In a sled that slides over wet steel, an ultrasonic probe with a 10 mm face looks down through 15 mm of flowing water, and this insert leads sound and water from the probe's chamber to the plate. The sled's sole is 3 mm thick with a 9.1 mm hole. Above the sole is a 13 mm pocket whose roof lies 10.5 mm above the steel and opens into the 10.6 mm chamber. The insert must never carry the sled, grit will wear it, and 800 are used a year.

It wears, so it should drop out once the sole is off, with no thread or glue. A shoulder does that: the body is 12.8 mm across and 7.3 high, and is held in the pocket between sole and roof, while a 9 mm tip reaches down through the sole. The pocket is 7.5 mm high, which leaves the body 0.2 mm of play. A body of the full 7.5 mm, in a pocket printed 0.2 mm shallow, would push the sole down and take the sled's load. The flow keeps the body down on the sole.

The tip stops 0.3 mm short of the steel. The sole then carries the sled, and the narrow gap holds the water column together. But grit wears the sole too, and once 0.3 mm is gone the tip touches the steel, so the sole must be changed by the time it is down to 2.8 mm.

Inside, the bore narrows from 10 mm at the chamber to 5.5 mm at the top of the sole and runs straight from there. The top edge is just inside the chamber's wall, so little stands in the flow. The outlet limits the sounded spot to about 5.5 mm.

Acetal hardly swells, doesn't rust and won't scratch the plate. The piece is round throughout, so it is turned from bar, bored from the probe's end and then finished at the tip.

The part in build123d (millimetres):

```python
"""Water cone, tip down on the z axis. The steel is at z = -18 (SOLE_Z)."""

from build123d import *

LIFT_Z = 55
ARM_DROP = 37
SOLE_T = 3
SOLE_Z = ARM_DROP - LIFT_Z
CONE_D = 12.8
CONE_TIP_D = 9
POCKET_ROOF_Z = -7.5
CONE_TOP_Z = POCKET_ROOF_Z - 0.2  # play, so that the cone never carries the sled
CHAMBER_D = 10.6


def outline(*corners):
    """A sketch through corners (x, y) or (x, y, fillet radius)."""
    points = [c[:2] for c in corners]
    if sum(a[0] * b[1] - a[1] * b[0] for a, b in zip(points, points[1:] + points[:1])) < 0:
        points.reverse()
    with BuildSketch() as sketch:
        Polygon(*points, align=None)
        for x, y, r in (c for c in corners if len(c) == 3):
            fillet(sketch.vertices().sort_by_distance((x, y, 0))[0], r)
    return sketch.sketch


def chamfered(corners):
    """The points of a section with corners (radius, z) or (radius, z, chamfer)."""
    points = []
    for k, c in enumerate(corners):
        here = Vector(c[:2])
        ends = (corners[k - 1], corners[(k + 1) % len(corners)])
        points += [tuple(here + (Vector(e[:2]) - here).normalized() * c[2])[:2] for e in ends] if len(c) == 3 else [c]
    return points


def half_section(*corners):
    """A sketch to revolve about z."""
    return Plane.XZ * outline(*chamfered(corners))


SOLE_TOP = SOLE_Z + SOLE_T
CONE_SECTION = [(2.75, SOLE_Z + 0.3), (CONE_TIP_D / 2, SOLE_Z + 0.3, 0.3), (CONE_TIP_D / 2, SOLE_TOP), (CONE_D / 2, SOLE_TOP, 0.3), (CONE_D / 2, CONE_TOP_Z, 0.3),
                (CHAMBER_D / 2 - 0.3, CONE_TOP_Z), (2.75, SOLE_TOP)]

with BuildPart() as cone:
    revolve(half_section(*CONE_SECTION), Axis.Z)

result = cone.part
```
